- Seals the lid of a sheet-metal box that keeps oxygen fittings apart from a tower's electrics.
- Datum: middle of the box's front, outer face; y runs to the rear.
- Box: 176 mm wide, 310 mm long, 2 mm sheet. Each long side has an outward flange, 18 mm wide. The front has only its bare 2 mm edge, level with the flanges.
- The rear end is open, and is sealed by another part.
- Lid: 212 mm wide, from y = -4 to 310 mm, corners 4 mm. Six standoffs, 7.1 mm across, at x = ±98 and y = 20, 165 and 290 mm, hold it 2 mm above the flanges.
- The lid comes off for service.
- Fan-cooled air, slight pressure difference.
- Yearly number: 150.

Three sides need sealing, so the gasket is a U, open to the rear. One piece has no joints at the front corners, where separate strips would leak.

On the flanges it is 20 mm wide and also covers the top of the box's side. At the front there is only a 2 mm edge to seal on, so the band there is 10 mm wide and reaches 4 mm to each side of it. The edge still meets foam if the lid sits a little off.

Six 7.1 mm holes fit over the standoffs and keep the soft U in place while the lid goes on. The standoffs also set the squeeze: closed-cell EPDM foam, 3 mm thick, goes down to 2 mm and springs back when the lid is lifted. It is cut by laser from sheet.

The model, in CadQuery:

```python
"""Lid gasket."""

import cadquery as cq

STANDOFF_HOLE = {3: 4.2, 4: 7.1}
SHEET = 2
GAS_W = 176
GAS_L = 310
GAS_FLANGE = 18
GAS_FOAM = 3
GAS_LIP = 4
GAS_LID_SCREWS = [(x, y) for x in (-98, 98) for y in (20, 165, 290)]  # the six standoffs, which take the lid's screws


def gas_lid_outline(hole, thickness):
    return (
        cq.Workplane("XY", origin=(0, -GAS_LIP, 0))
        .box(GAS_W + 2 * GAS_FLANGE, GAS_L + GAS_LIP, thickness, centered=(True, False, False))
        .edges("|Z")
        .fillet(4)
        .cut(cq.Workplane("XY").pushPoints(GAS_LID_SCREWS).circle(hole / 2).extrude(thickness))
    )


opening = (
    cq.Workplane("XY", origin=(0, SHEET + GAS_LIP, 0))
    .box(GAS_W - 2 * SHEET, GAS_L, GAS_FOAM, centered=(True, False, False))
    .edges("|Z")
    .fillet(4)
)

# on both flanges and the front's edge; drawn at its free thickness
gasket = gas_lid_outline(STANDOFF_HOLE[4], GAS_FOAM).cut(opening)

result = gasket
```
